In the flooded bow of an underwater vehicle, two buoyancy blocks should each lift at least 2.5 N at depths down to 300 m. With x from the tail's end, y from the centre plane and z from the hull's axis, each is carried by a horizontal aluminium bar. The bar runs to x 1053, its outer face is at y 68.8, and it spans z -19.5 to -1.5. Inboard, a vertical tunnel unit of 57.1 mm radius at x 1030 is lifted out upward, with ears at z -1.5 that reach over the bar. The fairing's inside has a radius of 108 mm about the hull's axis as far as x 1000, and widens ahead of that. Cables cross at x 968, and a joint plate starts at x 1145. 600 blocks a year serve both sides.

Lift at 30 bar needs closed-cell foam that doesn't crush. Rigid polyurethane of 320 kg/m³, the 300 m grade, sealed with paint, gives about 0.7 kg of lift per litre.

The block fills what the neighbours leave: x 975 to 1139, z -84 to -2, and from y 58.5 out to a radius of 106.5 mm. That clears the tunnel by 1.4 mm and the fairing by at least 1.5 mm. The volume is about 0.44 litre, so it lifts 3 N.

A rebate along the upper inner edge takes the bar. The foam lies against the bar's outer face and under it, which gives two faces to bond. The top stays 0.5 mm below the ears, so the tunnel unit lifts out freely.

It is foamed in a shut mould. Ends and long sides have 1° of draft, and the rebate's floor leans 4° where the mould's halves shut on each other. Both ends are alike, so the same block, turned round, fits the other side.

The model, in FreeCAD:

```python
"""Stay float. One is bonded to the outside of each bow stay, the aluminium bar, clear of the tunnel's way up.

Here x runs from the block's middle, which stands at x 1057 in the vehicle; y and z are the vehicle's.
"""

import math
import FreeCAD as App
import Part
from FreeCAD import Vector

HULL_R = 112
BOND_GAP = 0.2
SHUT_OFF = 4  # degrees that an edge leans where a mould's halves shut on each other


def sin(degrees):
    return math.sin(math.radians(degrees))


def cos(degrees):
    return math.cos(math.radians(degrees))


SKIN_WALL = 4  # of the tail and bow fairings
BOW_STAY_Y = 64
EAR_T = 3
BOW_STAY_T = 9.53
BOW_STAY_H = 18
BOW_FLOAT_R = HULL_R - SKIN_WALL - 1.5
STAY_FLOAT_L = 164
STAY_FLOAT_Y = 58.5
STAY_FLOAT_Z = (-84, -2)


def rounded_rectangle(y, inset):
    """The block's outline at y, drawn in by inset all round."""
    corner = 4
    r = corner - inset
    x = STAY_FLOAT_L / 2 - corner
    bottom, top = STAY_FLOAT_Z[0] + corner, STAY_FLOAT_Z[1] - corner
    arcs = []
    for cx, cz, start in [(x, top, 0), (-x, top, 90), (-x, bottom, 180), (x, bottom, 270)]:
        points = [Vector(cx + r * cos(a), y, cz + r * sin(a)) for a in (start, start + 45, start + 90)]
        arcs.append(Part.Arc(*points))
    edges = []
    for arc, following in zip(arcs, arcs[1:] + arcs[:1]):
        edges.append(arc.toShape())
        edges.append(Part.LineSegment(arc.EndPoint, following.StartPoint).toShape())
    return Part.Wire(edges)


def stay_float_envelope():
    depth, taper = 50, 1
    inner = rounded_rectangle(STAY_FLOAT_Y, 0)
    outer = rounded_rectangle(STAY_FLOAT_Y + depth, depth * math.tan(math.radians(taper)))
    block = Part.makeLoft([inner, outer], True, True)
    return block.common(Part.makeCylinder(BOW_FLOAT_R, 300, Vector(-150, 0, 0), Vector(1, 0, 0)))


def stay_room():
    """The rebate that takes the stay."""
    inner, side, foot = STAY_FLOAT_Y - 1, BOW_STAY_Y + BOW_STAY_T / 2, -EAR_T / 2 - BOW_STAY_H - BOND_GAP
    corners = [(inner, foot - (side - inner) * sin(SHUT_OFF)), (side, foot), (side, HULL_R), (inner, HULL_R)]
    profile = Part.makePolygon([Vector(-STAY_FLOAT_L, y, z) for y, z in corners + corners[:1]])
    return Part.Face(profile).extrude(Vector(2 * STAY_FLOAT_L, 0, 0))


result = stay_float_envelope().cut(stay_room())
Part.show(result)
```
